- Turns a breaker's operating blade from a handle on a drawer's front. 3,000 a year.
- Datum: distance from the front panel's outer face; plus is toward the operator.
- The panel is 1.9 thick, with a 10 mm hole. The shaft must not slide out through it.
- The handle sits on a 9.5 mm end and is held by a 4 mm cross pin at +21. Its hollow ends at +27.
- The blade, 3 mm thick with a 9.6 mm bore, has its front face at -121 and never comes off.
- Rear bearing: a 1.5 mm sheet with a 9.8 mm hole, from -126 to -127.5.
- A breaker's case starts at -133.
- Torque: 2 N m in use; a forced hand may reach 15.
- Movement: 40 degrees, by hand, in dry indoor air.

Both ends must be 9.5 mm, for handle and bearing, yet something has to stop the shaft lengthwise and locate the blade. A 12.7 mm bar turned down at both ends does it with two shoulders. The front one lies 0.4 mm behind the panel and can't pass its hole. The rear one, at -121, squares the blade for welding.

The shaft runs from +25 to -131: inside the handle's hollow, through the bearing by 3.5 mm, and 2 mm short of the breaker. Half-millimetre chamfers lead it into its bores.

The weakest section is at the 4 mm pin hole. There 15 N m gives 15,000 / 108 = about 140 MPa in shear, and 2 N m under 20. Bright-drawn mild steel should take the forced case, but without much reserve.

Turning suits the round steps, and zinc plating follows once the blade is welded on.

The part in FreeCAD (millimetres):

```python
"""Handle shaft. Its front shoulder lies behind the drawer's front, and the blade is welded against the rear one."""

import FreeCAD as App
import Part
from FreeCAD import Vector

DOOR_T = 1.9
FACE = -18
SHAFT = 12.7
JOURNAL = 9.5
SHAFT_END = 25
SHAFT_CHAMFER = 0.5
PIN_D = 4
PIN_Z = 21
BLADE_Y = 103
BEARING_Y = 108

SHAFT_BODY, SHAFT_TAIL = (FACE - BLADE_Y, -DOOR_T - 0.4), FACE - BEARING_Y - 5

shaft = Part.makeCylinder(JOURNAL / 2, SHAFT_END - SHAFT_TAIL, Vector(0, 0, SHAFT_TAIL))
shaft = shaft.makeChamfer(SHAFT_CHAMFER, [e for e in shaft.Edges if isinstance(e.Curve, Part.Circle)])
body = Part.makeCylinder(SHAFT / 2, SHAFT_BODY[1] - SHAFT_BODY[0], Vector(0, 0, SHAFT_BODY[0]))
shaft = shaft.fuse(body).removeSplitter()
pin_hole = Part.makeCylinder(PIN_D / 2, 2 * SHAFT, Vector(0, -SHAFT, PIN_Z), Vector(0, 1, 0))
shaft = shaft.cut(pin_hole)

result = shaft
Part.show(result)
```
